This part is the middle storey of a sewer drone's tower. It holds three rangefinders and the flight controller, and carries the roof.

Datum: tower axis and the part's underside; x points to the tail.
- It stands on four M3 hexagon posts at (±31, ±21).
- The rangefinders look forward and to both sides. Each seats upright 37.5 mm from the axis, centred 25.9 mm up. Their bodies are 48.3 mm tall and their ears 35.8 mm wide, with M2.5 screws on a 29.4 mm square.
- The 44 mm square controller has M2 screws at (±15.25, ±15.25), except for one at (17.5, 17.5). Its USB socket and button face the tail. Leads go down from it.
- The roof can press down with 23 N, and must fit one way round only.
- A circuit board and a 62 mm square shelf hang from the roof. They go in between the walls from above, and reach down to 29.7 mm above the datum. The plug of the board's link to the controller faces the tail.
- Rangefinder leads pass at the corners.
- Damp air. Build 25 a year.

Three seats, a floor and a roof support in one piece keep the rangefinders square to each other, so I print it in PETG, standing on its floor. A mould wouldn't pay at 25 a year.

Three walls, 36 mm wide and 5 thick, take the rangefinders. At 52 mm tall they back the whole 48.3 mm body. The corners between them stay open for leads. Brass inserts in the walls and floor take the small screws, which would soon wear out threads in plastic.

The tail wall is cut away 22 mm wide, down to a 4 mm sill, so that the USB plug and a finger get in. The two 7 mm pillars left there still carry the roof, since 23 N is little for them. Windows lighten the walls, and openings in the 3 mm floor pass the leads.

Eight pilot holes in the top take the roof's screws. The tail's pair is 29 mm apart and the others 20, so the roof fits one way only.

The model, in CadQuery:

```python
"""Sensor cage. A floor for the flight controller, three walls that take a rangefinder each, and two pillars at the tail."""

import math

import cadquery as cq

M3_CLEAR = 3.4
ST22_PILOT = 1.9
M2_INSERT = 3
M25_INSERT = 3.5
STACK = 30.5  # the standard square of flight-controller stacks
FRAME_Z, COVER_T, FRAME_T = 74.5, 2, 8
FRAME_H = COVER_T + FRAME_T
FRAME_TOP = FRAME_Z + FRAME_H
POST_X = 31
POST_Y = 21
RANGER_HOLES = 29.4
RANGER_Z = 135.4
TOWER_POST = 25
CAGE_Z = FRAME_TOP + TOWER_POST
CAGE_R, CAGE_H, CAGE_FLOOR, WALL_W, WALL_T = 37.5, 52, 3, 36, 5
WALL_WINDOW, FLOOR_WINDOW, FLOOR_SLOT = (20, 34), (22, 59), (8, 22)
SERVICE_W, SERVICE_SILL, WALL_LEAD_IN = 22, 4, 0.6  # the tail wall is open for the USB plug, the boot button and the link's plug
ROOF_SCREW_SIDES = (14.5, 10, 10, 10)  # wall by wall; the tail's wider pair clocks the roof
FC_BOARD = 44
FC_ODD_HOLE = 17.5
SIGNS = ((-1, -1), (1, -1), (1, 1), (-1, 1))
QUARTERS = (0, 90, 180, 270)


def turned(x, y, angle):
    c, s = math.cos(math.radians(angle)), math.sin(math.radians(angle))
    return (x * c - y * s, x * s + y * c)


def corners(x, y):
    return [(sx * x, sy * y) for sx, sy in SIGNS]


FC_HOLES = [(FC_ODD_HOLE, FC_ODD_HOLE) if x > 0 < y else (x, y) for x, y in corners(STACK / 2, STACK / 2)]
ROOF_SCREWS = [turned(CAGE_R - WALL_T / 2, side * y, a) for a, y in zip(QUARTERS, ROOF_SCREW_SIDES) for side in (-1, 1)]


def tower_plan():
    return [turned(CAGE_R, side * WALL_W / 2, a) for a in QUARTERS for side in (-1, 1)]


middle = RANGER_Z - CAGE_Z

# floor
slot_x = (FC_BOARD + FLOOR_SLOT[0] + 1) / 2
floor_windows = (
    cq.Sketch()
    .rect(*FLOOR_WINDOW)
    .push([(-slot_x, 0), (slot_x, 0)])
    .rect(*FLOOR_SLOT)
    .reset()
    .vertices()
    .fillet(3)
)
cage = (
    cq.Workplane("XY")
    .polyline(tower_plan())
    .close()
    .extrude(CAGE_FLOOR)
    .pushPoints(corners(POST_X, POST_Y))
    .circle(4.5)
    .extrude(CAGE_FLOOR)
    .pushPoints(corners(POST_X, POST_Y))
    .circle(M3_CLEAR / 2)
    .cutBlind(CAGE_FLOOR)
    .pushPoints(FC_HOLES)
    .circle(M2_INSERT / 2)
    .cutBlind(CAGE_FLOOR)
    .cut(cq.Workplane("XY").placeSketch(floor_windows).extrude(CAGE_FLOOR))
)

# walls, each drawn at the tail and turned into place
blank = cq.Workplane("YZ", origin=(CAGE_R, 0, 0)).center(0, CAGE_H / 2).rect(WALL_W, CAGE_H).extrude(-WALL_T)
half_w = WALL_WINDOW[0] / 2
straight = (WALL_WINDOW[1] - WALL_WINDOW[0]) / 2
shoulder = straight + half_w / math.sqrt(3)
tip = straight + 2 * half_w / math.sqrt(3)
openings = (
    cq.Workplane("YZ", origin=(CAGE_R, 0, middle))
    .polyline([(half_w, -shoulder), (half_w, shoulder), (0, tip), (-half_w, shoulder), (-half_w, -shoulder), (0, -tip)])
    .close()
    .pushPoints(corners(RANGER_HOLES / 2, RANGER_HOLES / 2))
    .circle(M25_INSERT / 2)
    .extrude(-WALL_T)
)
wall = blank.cut(openings)
for a in QUARTERS[1:]:
    cage = cage.union(wall.rotate((0, 0, 0), (0, 0, 1), a))

# tail
service = (
    cq.Workplane("XY", origin=(CAGE_R - WALL_T / 2, 0, SERVICE_SILL))
    .box(WALL_T, SERVICE_W, 2 * CAGE_H, centered=(True, True, False))
    .edges("|X")
    .fillet(3)
)
cage = cage.union(blank.cut(service))

inside = CAGE_R - WALL_T + 0.1
cage = (
    cage.edges(cq.selectors.BoxSelector((-inside, -inside, CAGE_H - 0.1), (inside, inside, CAGE_H + 0.1)))
    .chamfer(WALL_LEAD_IN)
    .cut(cq.Workplane("XY", origin=(0, 0, CAGE_H)).pushPoints(ROOF_SCREWS).circle(ST22_PILOT / 2).extrude(-8))
)

result = cage
```
